The battery of a walking exoskeleton, 243 × 80 × 38 mm and 1.36 kg, rides behind the wearer's pelvis and needs an open-backed box, 20 a year, that holds it against jolts of 3 g indoors. Seen from behind, in mm from the box's middle, the frame offers M5 threads at (±88, -43) and (±40, 52), with 150 mm of room to each side and 85 mm above; a lid lands 58 mm behind the frame with M3 screws at (±127, ±59), and presses on the pack, whose middle lies at (0, -12). Four leads leave upward through a rubber grommet 42 mm wide, 13 mm high and 6 mm thick, 11 mm left of the middle and 3 mm off the frame, and a charge socket with M8 thread needs a place in a side wall.

Ribs, bosses and openings on five sides would need several set-ups or a costly mould, so for 20 boxes I print PA12 powder. The box is 270 × 134 × 58 mm with 2.4 mm walls.

Four ribs hold the pack 8 mm off the mounting face. The lower M5 screws lie beneath it: floor, washer and head reach 6.4 mm, so they clear. Upright stops stand 0.3 mm off the pack on all four sides, and those along its length are buttressed. A jolt of 3 g puts 40 N on them.

The bosses for the lid grow out of the corners and take melted-in M3 inserts, because threads in nylon wear when a lid is opened often.

The grommet's opening has a thickened rim, 6 mm deep to match it. The charge socket has an 8.3 mm hole in the left wall, the rating label a shallow field in the right. Two 3 mm holes drain the bottom.

The part in build123d (millimetres):

```python
"""Battery box."""

from build123d import *

CLEAR = {2: 2.2, 3: 3.4, 4: 4.5, 5: 5.5, 6: 6.6}
INSERT_GRIP = 0.08
BEAM_KNEE = (88, 130)
RAIL_X = 40
GROMMET_THICK = 6
BATTERY_BOX, BATTERY_Z, BATTERY_LID, BATTERY_WALL, BATTERY_CORNER = (270, 134, 72), 152, 14, 2.4, 12
BATTERY_SCREWS = [(BEAM_KNEE[0], 109), (RAIL_X, 204)]
LID_SCREWS, PACK, PACK_Y, PACK_SEAT = (127, 59), (243, 80, 38), -12, 8
CHARGE_SOCKET_AT = (42, 14)
DRAINS = (85, 8)
BATTERY_PORT = (42, 13)
BATTERY_PORT_AT = (-11, 3)
PACK_RIBS = (-100, -35, 35, 100)
BASE, HANG = (Align.CENTER, Align.CENTER, Align.MIN), (Align.CENTER, Align.CENTER, Align.MAX)


def corners(x, y):
    return [(i * x, j * y) for i in (1, -1) for j in (1, -1)]


def facing(at, normal):
    """The place of a hole's mouth or a screw's head, Z out of the work."""
    return Plane(at, z_dir=normal).location


def on(z, points, way=1):
    return [facing((*p, z), (0, 0, way)) for p in points]


def drill(mouths, d, depth):
    with Locations(*mouths):
        Cylinder(d / 2, depth, align=HANG, mode=Mode.SUBTRACT)


def both(points):
    return [(i * x, y) for x, y in points for i in (1, -1)]


width, height, depth = *BATTERY_BOX[:2], BATTERY_BOX[2] - BATTERY_LID
wall, screws = BATTERY_WALL, both([(x, z - BATTERY_Z) for x, z in BATTERY_SCREWS])
with BuildPart() as box:
    with BuildSketch():
        RectangleRounded(width, height, BATTERY_CORNER)
    extrude(amount=depth)
    fillet(box.edges().group_by(Axis.Z)[0], 6)
    with BuildPart(mode=Mode.SUBTRACT) as room:
        with BuildSketch(Plane.XY.offset(wall)):
            RectangleRounded(width - 2 * wall, height - 2 * wall, BATTERY_CORNER - wall)
        extrude(amount=depth)
        fillet(room.edges().group_by(Axis.Z)[0], 6 - wall)
    with BuildSketch(Plane.XY.offset(wall)):  # cradle of the pack and bosses of the lid
        with Locations(*[(x, PACK_Y) for x in PACK_RIBS]):
            Rectangle(2.4, PACK[1] + 8)
    extrude(amount=PACK_SEAT - wall)
    with BuildSketch(Plane.XY.offset(wall)):
        with Locations(*[(x, PACK_Y + i * (PACK[1] / 2 + 1.5)) for x in PACK_RIBS for i in (1, -1)]):
            Rectangle(14, 2.4)
        with Locations(*both([(PACK[0] / 2 + 1.5, PACK_Y)])):
            Rectangle(2.4, PACK[1])
    extrude(amount=PACK_SEAT + 22)
    with Locations(*[(x, PACK_Y + i * (PACK[1] / 2 + 5.5), wall) for x in PACK_RIBS for i in (1, -1)]):
        Box(2.4, 8, PACK_SEAT + 14, align=BASE)
    with Locations(*on(depth, corners(*LID_SCREWS))):
        Cylinder(5, depth - 6, align=HANG)
    drill(on(depth, corners(*LID_SCREWS)), 4 - INSERT_GRIP, 7)
    drill(on(wall, screws), CLEAR[5], wall)
    for rim, mode in ((wall, Mode.ADD), (0, Mode.SUBTRACT)):  # thickened rim, then the opening, for the grommet of the four leads
        with BuildSketch(Plane.XZ.offset(-height / 2)):
            with Locations((BATTERY_PORT_AT[0], BATTERY_PORT_AT[1] - rim)):
                Rectangle(BATTERY_PORT[0] + 2 * rim, BATTERY_PORT[1] + 2 * rim, align=(Align.CENTER, Align.MIN))
            fillet(vertices().group_by(Axis.Y)[-1], 3 + rim)
        extrude(amount=GROMMET_THICK, mode=mode)
    drill([facing((x, -height / 2, z), (0, -1, 0)) for x, z in both([DRAINS])], 3, wall + 1)  # drains
    drill([facing((-width / 2, *CHARGE_SOCKET_AT), (-1, 0, 0))], 8.3, wall)
    with BuildSketch(Plane.YZ.offset(width / 2)):  # field for the rating label
        with Locations((0, 38)):
            RectangleRounded(94, 26, 3)
    extrude(amount=-0.6, mode=Mode.SUBTRACT)

result = box.part
```
